When a server's front door is locked, the lock's cam must also hold the removable side panel, and this part on the panel's inside is what the cam catches. Distances run from the chassis front, the case's middle plane and the ground. The panel is 0.8 mm steel with its inner face 86.2 mm from the middle. The cam's finger is 2 mm thick, at 73 to 75 mm from the middle and 4.7 to 8.7 mm behind the front. It swings down through a slot in the front wall to a height of 291 mm; the cam's arm stays above 296 mm.

The front wall's rear face is at 1 mm, and its side rim has its inner face at 84.1 mm and runs back to 15 mm, but only to 8 mm in a notch at heights of 284 to 304 mm. A drive-bay wall stands at 67 mm, and the panel's latch fills the space below 294 mm. The panel opens by sliding 13.8 mm rearward. Locked, it must resist 200 N that way. Quantity: 40,000 a year.

The finger comes down from above, so the catch is a level shelf with a window in it, just under the cam's arm. The part is 1 mm galvanised steel from a progressive die, with one bend between the shelf and a flange on the panel.

The rim is in the way at the front. The flange therefore sits at 24 to 46 mm, and the shelf reaches forward from it inside the rim, to 0.4 mm short of the front wall.

The window starts 0.4 mm ahead of the finger, so the locked panel hardly moves. Behind the finger it has 2.5 mm to spare for the cam's swing. The strip ahead of the window is 2.9 mm wide and takes the pull in shear at both ends: 200 / (2 × 2.9 × 1) = 34 MPa.

Four 2.6 mm holes take rivets. The pull acts about 12 mm inside the panel and tries to peel the flange off; the rear pair of rivets sees roughly 55 N each.

The part in CadQuery (millimetres):

```python
"""Lock bracket."""

import cadquery as cq

SIDE = 87
T = 1
THIN = 0.8
LOCK_Y = -11
LOCK_Z = 299
CAM_X = 73
CAM_SILL, CAM_HOOK = LOCK_Z - 4, 15.7
PANEL_IN = SIDE - THIN
BRACKET_RIVETS = [(y, z) for y in (33, 41.5) for z in (299, 311.5)]


# The lock's cam drops into its window, so that the panel can't slide
x, z, y = PANEL_IN - T / 2, CAM_SILL - T / 2, LOCK_Y + CAM_HOOK

# Sheet with square corners, bent at an inside radius of T
angle = (
    cq.Workplane("XZ", origin=(0, 46, 0))
    .polyline([
        (x - 4, z - T / 2),
        (x + T / 2, z - T / 2),
        (x + T / 2, 316),
        (x - T / 2, 316),
        (x - T / 2, z + T / 2),
        (x - 4, z + T / 2),
    ])
    .close()
    .extrude(46 - 24)
    .edges(">X and <Z")
    .fillet(2 * T)
    .edges(cq.selectors.NearestToPointSelector((x - T / 2, 35, z + T / 2)))
    .fillet(T)
)

plate = (
    cq.Workplane("XY", origin=(0, 0, z - T / 2))
    .polyline([(CAM_X - 4, T + 0.4), (82.5, T + 0.4), (82.5, 46), (80, 46), (CAM_X - 4, 18)])
    .close()
    .moveTo(CAM_X + 1, y + 3.05)
    .rect(4, 6.9)
    .extrude(T)
)

rivets = (
    cq.Workplane("YZ", origin=(x - T, 0, 0))
    .pushPoints(BRACKET_RIVETS)
    .circle(2.6 / 2)
    .extrude(2 * T)
)

result = angle.union(plate).cut(rivets)
```
